Please cover the upper walls of a cardboard robot head in grey. The box measures 194 x 150 mm outside, with 2.5 mm corner radii. The datum is the middle of its open bottom.

- Two eye domes, 62 mm across, are glued to the face 37 mm either side of the middle and 147 mm up. Their rims need a flat seat without steps. The leads of each pass through a 5 mm hole at its centre.
- A USB plug, 10.5 mm deep and 11.5 mm high, passes through the right wall 45 mm behind the middle and 164 mm up.
- A later strip round the walls covers everything from 43 to 91 mm up.
- Strips from the top come down the face and back to 216 mm.

The covering must not screen the radio inside. Dry hall, one a year.

A flat seat under a 62 mm dome rules out the usual 48 mm tape, since a lap would run beneath the rim. I cut one sheet, 134 mm high, from a 150 mm roll of grey duct tape. It is cloth with a plastic film, so the radio works through it.

The sheet runs from 86 to 220 mm. That puts 5 mm under the strip below and 4 mm under those that come down the face and back, so no board shows at either joint there.

It is 0.3 mm thick and goes once round, about 685 mm, with its ends meeting in the middle of the back. The holes are cut while it is flat: two of 5 mm for the eye leads, and one 12 x 13 mm in the right wall, which leaves the plug 0.75 mm all round. They then serve as the template for piercing the board.

The model, in CadQuery:

```python
"""Eye band. Its lower edge lies on z = 0, which is 86 mm above the box's open bottom."""

import cadquery as cq

BOARD = 3
WIDTH = 194
DEPTH = 150
OUTER_R = 2.5
BUTT = 0.1  # gap where two edges meet
BAND_SEAM = 0  # in the back wall
TAPE = 0.3
TAPE_PITCH = 43
EYE_BAND_Z = 2 * TAPE_PITCH
EYE_BAND_HIGH = 134  # in one width, without a lap, cut from a 150 roll
EYE_X = 37
EYE_Z = 147
EYE_HOLE = 5  # for the leads
SUPPLY_Y, SUPPLY_Z, SUPPLY_HOLE = 45, 164, (12, 13)  # passes the USB-B plug


def block(out):
    """The box's outline, grown by out, as high as the band."""
    return (
        cq.Workplane("XY")
        .rect(WIDTH + 2 * out, DEPTH + 2 * out)
        .extrude(EYE_BAND_HIGH)
        .edges("|Z")
        .fillet(OUTER_R + out)
    )


FACE_WALL = cq.Workplane("XZ", origin=(0, -DEPTH / 2, 0))
RIGHT_WALL = cq.Workplane("YZ", origin=(WIDTH / 2, 0, 0))

seam = (
    cq.Workplane("XY")
    .center(BAND_SEAM, DEPTH / 2)
    .rect(BUTT, 2 * BOARD)
    .extrude(EYE_BAND_HIGH)
)

eye_holes = (
    FACE_WALL
    .pushPoints([(side * EYE_X, EYE_Z - EYE_BAND_Z) for side in (-1, 1)])
    .circle(EYE_HOLE / 2)
    .extrude(2 * BOARD, both=True)
)

supply_hole = (
    RIGHT_WALL
    .center(SUPPLY_Y, SUPPLY_Z - EYE_BAND_Z)
    .rect(*SUPPLY_HOLE)
    .extrude(2 * BOARD, both=True)
)

result = block(TAPE).cut(block(0)).cut(seam).cut(eye_holes).cut(supply_hole)
```
